- The shaft of a small servo motor: 1,500 rpm, 4 Nm at peak, reversing.
- Stations run rearward from its front end.
- Input gear: a stem 6.03 h6, 17 mm long, pressed in at the front after the bearing is on.
- Shaft seal: for 12 mm, from 1 to 5 mm. Its rubber lip runs in grease.
- Two bearings, 12 x 24 x 6, at 6.5 and 70 mm. The front one locates the shaft both ways and is passed over the front end.
- Magnet core: steel, 22.8 mm outside, bored 15 H6, from 16 to 66 mm. It comes on from the rear and must not slip.
- Resolver rotor: bore 9.52 H7, 16 mm long, from 79.5 mm. Its angle must never shift.
- Up to about 145 °C; 3,000 a year.

Gear, core and resolver are held by press fits alone, so no keyway disturbs balance or angle. The shaft is turned from 42CrMo4, and the seats are ground.

Diameters fall from a 17 mm collar toward both ends, so each part passes the seats before its own. The core's seat is 15.03 mm. With at least 0.008 mm of grip it holds about 40 Nm at a friction of 0.08, ten times the peak. The resolver's seat is 9.55 mm for the same reason.

The seal's track is induction-hardened and ground to 11.9 mm, so the front bearing slides over it without marking it. That bearing sits between a 15 mm shoulder and a retaining ring. Its journal is 12.00 mm: the gear's stem, pressed in afterwards, swells it and makes the fit. The bore is 19 mm deep, 2 mm beyond the stem. At the ring's groove, 11.5 mm outside and 6 inside, the peak torque causes only 15 MPa.

The part in CadQuery (millimetres):

```python
"""Rotor shaft. Z runs rearward along its axis, and its front end lies at z = 55, so a station here is 55 more than in the brief."""

import math
import cadquery as cq

EDGE = 0.3  # edge break
LEAD = 0.5  # lead-in of seats and spigots
DRILL_POINT = 140
ROTOR_BEARING = (12, 24, 6)  # 6901
BEARING_GRIP = 0.01
ROTOR_SHAFT_RING = (11.5, 1, 1.8, 3.3, 1.7)  # DIN 471 12
GROOVE_PLAY = 0.1
STEM_D = 6
STEM_L = 17
STACK_FRONT = 71
CORE_SEAT_D = 15
CORE_GRIP = 0.03
ROTOR_FRONT, TRACK_D, TRACK_END, ROTOR_SHOULDER_D, ROTOR_COLLAR_D, ROTOR_COLLAR_AT = 55, 11.9, 59.5, 15, 17, 69.3  # the bearing clears the seal's track
FRONT_BEARING_AT, REAR_BEARING_AT = 61.5, 125
FRONT_BEARING_END = FRONT_BEARING_AT + ROTOR_BEARING[2]
RESOLVER_SHAFT_D = 9.52
RESOLVER_GRIP = 0.03  # the seat is ground h6, for the rotor's H7 bore; this fit alone keeps the resolver's zero
RESOLVER_AT = 134.5
RESOLVER_L = 16


def contour(start, steps):
    """(radius, station) points of a turned face. A step is (diameter, its end, front chamfer, rear chamfer)."""
    points = []
    for d, end, front, rear in steps:
        points += [(d / 2 - front, start), (d / 2, start + front)] if front else [(d / 2, start)]
        points += [(d / 2, end - rear), (d / 2 - rear, end)] if rear else [(d / 2, end)]
        start = end
    return points


def point_depth(d, point=DRILL_POINT):
    return d / 2 / math.tan(math.radians(point / 2))


ROTOR_REAR = RESOLVER_AT + RESOLVER_L
ROTOR_OUTSIDE = contour(ROTOR_FRONT, [(TRACK_D, TRACK_END, LEAD, 0), (ROTOR_BEARING[0], FRONT_BEARING_END, 0, 0), (ROTOR_SHOULDER_D, ROTOR_COLLAR_AT, 0, 0), (ROTOR_COLLAR_D, STACK_FRONT, 0, 0),
                                      (CORE_SEAT_D + CORE_GRIP, REAR_BEARING_AT, 0, EDGE), (ROTOR_BEARING[0] + BEARING_GRIP, RESOLVER_AT, 0, EDGE), (RESOLVER_SHAFT_D + RESOLVER_GRIP, ROTOR_REAR, 0, LEAD)])
ROTOR_GROOVE = (FRONT_BEARING_AT - ROTOR_SHAFT_RING[1] - GROOVE_PLAY, FRONT_BEARING_AT)
STEM_DRILL = STEM_L + 2

shaft = (
    cq.Workplane("XZ")
    .polyline([(0, ROTOR_FRONT), *ROTOR_OUTSIDE, (0, ROTOR_REAR)])
    .close()
    .revolve(360, (0, 0), (0, 1))
)

groove = (
    cq.Workplane("XY", origin=(0, 0, ROTOR_GROOVE[0]))
    .circle(ROTOR_COLLAR_D / 2)
    .circle(ROTOR_SHAFT_RING[0] / 2)
    .extrude(ROTOR_GROOVE[1] - ROTOR_GROOVE[0])
)

# blind stem bore with a 60 degree countersink at its mouth
stem_bore = (
    cq.Workplane("XZ", origin=(0, 0, ROTOR_FRONT))
    .polyline([
        (0, 0),
        (STEM_D / 2 + EDGE, 0),
        (STEM_D / 2, EDGE / math.tan(math.radians(30))),
        (STEM_D / 2, STEM_DRILL),
        (0, STEM_DRILL + point_depth(STEM_D)),
    ])
    .close()
    .revolve(360, (0, 0), (0, 1))
)

result = shaft.cut(groove).cut(stem_bore)
```
